Two lithium cells, 21.6 mm across, lie side by side in a drone's battery with their axes 21.8 apart, one plus and one minus end facing the same way. The plus end is a cap 9 across, which stands 0.3 proud of the can's rim; that rim is at minus, and a ring of fish paper, 11.5 x 20.5 x 0.25, covers it. A conductor is to join these ends in series, for about 6.5 A in hover and 26 A in short peaks, and also bring the voltage between them to a circuit board; with the datum midway between the axes on the end faces, the board's slot, 3.1 x 0.6, is centred 7.5 to the right, and the board lies 11.2 to 12 above. It has to be spot-welded to the cells and soldered to the board by hand, and 1,200 are needed a year.

One flat strip can do both jobs, because the cells' ends and the board's slot lie in the same plane. It needs no bend.

It is laser cut from 0.3 mm steel DC01 with a nickel finish. Thin steel heats well under the welding electrodes, and nickel takes solder and resists rust. Steel conducts less well than copper, so the bar is made 8 mm wide: 0.13 µΩ m x 21.8 mm / 2.4 mm² = 1.2 mΩ. That is 0.05 W in hover and 0.8 W in a 26 A peak.

The bar is 29.8 mm long and reaches 4 mm past each axis, so the welds lie well inside its ends.

At the plus end the bar crosses the can's rim, and only the paper ring keeps it from shorting the cell. The ring is therefore stuck on before the strip is welded, the welds stay on the cap, and the strip is deburred after cutting: it clears the paper by just 0.05 mm, and a burr could cut through.

A tongue 2.5 mm wide rises to 13 mm. It passes the slot with 0.3 mm of play across its thickness and stands 1 mm out of the board, where the iron reaches it from above. It carries only the measuring and balancing current, so it can be narrow.

The part in build123d (millimetres):

```python
"""Bridge strip, seen from outside the cells' ends: x to the right and y up from midway between the axes.
z = 0 is the middle of its thickness, 0.15 out from the end faces."""

from build123d import *

CELL_X = 10.9
CELL_Z = 19.1
STRIP_T = 0.3
STRIP_W = 8
TAB_TONGUE = (14, 7)
BRIDGE_TONGUE = (7.5, 2.5)
TONGUE_OUT = 1
PACK_SEAM = 30.3
PACK_BOARD_T = 0.8


def outline(corners, plane=Plane.XY):
    """A sketch through corners (u, v), or (u, v, radius) where they are rounded."""
    with BuildSketch() as sketch:
        with BuildLine():
            Polyline([c[:2] for c in corners], close=True)
        make_face()
        for u, v, radius in (c for c in corners if len(c) == 3):
            fillet(sketch.vertices().sort_by_distance((u, v, 0))[0], radius)
    face = sketch.face()
    return plane * (face if face.normal_at().Z > 0 else -face)


STRIP_UP = PACK_SEAM + PACK_BOARD_T + TONGUE_OUT - CELL_Z  # from the cells' axes to the tongues' tips


def strip_flat(bridge):
    """About a cell's axis, with the tongue toward +x; a bridge joins two cells, and lies about their middle."""
    (x, width), half = BRIDGE_TONGUE if bridge else TAB_TONGUE, STRIP_W / 2
    left, right = (x + s * width / 2 - (0 if bridge else CELL_X) for s in (-1, 1))
    tip = [(right, STRIP_UP, 0.5), (left, STRIP_UP, 0.5)]
    if not bridge:
        return [(-half, -half, 2), (half, -half, 2), (right, half, 2), *tip, (left, 2 * half, 2), (-half, half, 2)]
    return [(-CELL_X - half, -half, 2), (CELL_X + half, -half, 2), (CELL_X + half, half, 2), (right, half, 1), *tip, (left, half, 1), (-CELL_X - half, half, 2)]


bridge = True

with BuildPart() as strip:
    extrude(outline(strip_flat(bridge)), STRIP_T / 2, both=True)

result = strip.part
```
